At the rear of a combat robot, the spinning shell's rubber-faced ring rests on two small rollers. You design the stand for one; we need two a year, and both rollers must come to the same height.

Use the floor plate's top, the stand's centreline and its inner face as datum. The roller is a ball bearing, 17.46 outside and 6.35 wide, on an M5 screw whose axis is horizontal, square to the inner face and 46.7 up. A 1 mm collar keeps the bearing off your face. The ring runs 55.4 up, right over the stand. The floor is 3.18 thick and has two slots 5.3 wide, 12 either side of the centreline, with their length cut to suit your part. One 10-24 screw comes up between them, its tip 9.1 above the floor. The steady load is 85 N down on the roller, with shocks on top. The stand must be replaceable.

The roller hangs on one side of the stand, so what matters is that its screw stays square. I use 6.35 mm mild steel, which gives the M5 screw a long hole. The steady load is no trouble: 85 N about 7.4 mm from the plate's middle, on the 22 of width left beside the nut, is 4 MPa.

The outline is laser cut: straight sides, 32 apart, and an arched top that peaks 52.2 up. That leaves 3.2 under the spinning ring and about 3 of steel over the screw hole.

Roller height comes from one hole. It is drilled 5.1, close on the screw, in a jig that stands on the foot, so both stands match.

Two pegs 5 wide and 3 high locate the foot. A square nut in a T-slot takes the screw from below, so one screw frees the stand once the shell is lifted off: the pegs need 3 of rise, and the roller touches the ring. The slot ends 11.5 up, clear of the screw's tip.

CAD program (FreeCAD, mm):

```python
"""Roller upright, drawn lying on its inner face, z = 0; y is the height above the floor plate's top."""

import FreeCAD as App
import Part
from FreeCAD import Vector

THICK = 6.35
PLAY = 0.3
UNC10_CLEAR = 5.2
SQUARE_NUT_W, SQUARE_NUT_H = 9.53, 3.18
PEG_W, PEG_H = 5, 3
TRACK_Z = 58.4
FACING_T = 3
CONTACT_Z = TRACK_Z - FACING_T
ROLLER_OD = 17.46
ROLLER_Z = CONTACT_Z - ROLLER_OD / 2
ROLLER_UPRIGHT_W = 32
ROLLER_CROWN = 5.5
ROLLER_NUT_Z, ROLLER_SLOT_H, ROLLER_PEG_AT = 4.8, 11.5, 12
SLEEVE_BORE = 5.1


def t_slot(nut_depth, depth):
    """The outline of the slot for a 10-24 screw and its square nut, from the edge at y = 0 toward +y."""
    screw = UNC10_CLEAR / 2
    nut = (SQUARE_NUT_W + PLAY) / 2
    nut_end = nut_depth + SQUARE_NUT_H + PLAY
    right = [(screw, 0), (screw, nut_depth), (nut, nut_depth),
             (nut, nut_end), (screw, nut_end), (screw, depth)]
    left = [(-x, y) for x, y in reversed(right)]
    points = [Vector(x, y, 0) for x, y in right + left]
    return Part.Face(Part.makePolygon(points + points[:1]))


slot = t_slot(ROLLER_NUT_Z, ROLLER_SLOT_H)
half = ROLLER_UPRIGHT_W / 2
up = Vector(0, 0, THICK)

sides = Part.makePolygon([
    Vector(-half, ROLLER_Z, 0),
    Vector(-half, 0, 0),
    Vector(half, 0, 0),
    Vector(half, ROLLER_Z, 0),
])
crown = Part.Arc(
    Vector(half, ROLLER_Z, 0),
    Vector(0, ROLLER_Z + ROLLER_CROWN, 0),
    Vector(-half, ROLLER_Z, 0),
).toShape()
upright = Part.Face(Part.Wire(sides.Edges + [crown])).extrude(up)

pegs = [
    Part.makeBox(PEG_W, PEG_H, THICK, Vector(x - PEG_W / 2, -PEG_H, 0))
    for x in (ROLLER_PEG_AT, -ROLLER_PEG_AT)
]
upright = upright.multiFuse(pegs)
upright = upright.cut(slot.extrude(up))

# close on the M5 screw: it sets the roller's height
bore = Part.makeCylinder(SLEEVE_BORE / 2, THICK + 2, Vector(0, ROLLER_Z, -1))
upright = upright.cut(bore)

result = upright.removeSplitter()
Part.show(result)
```
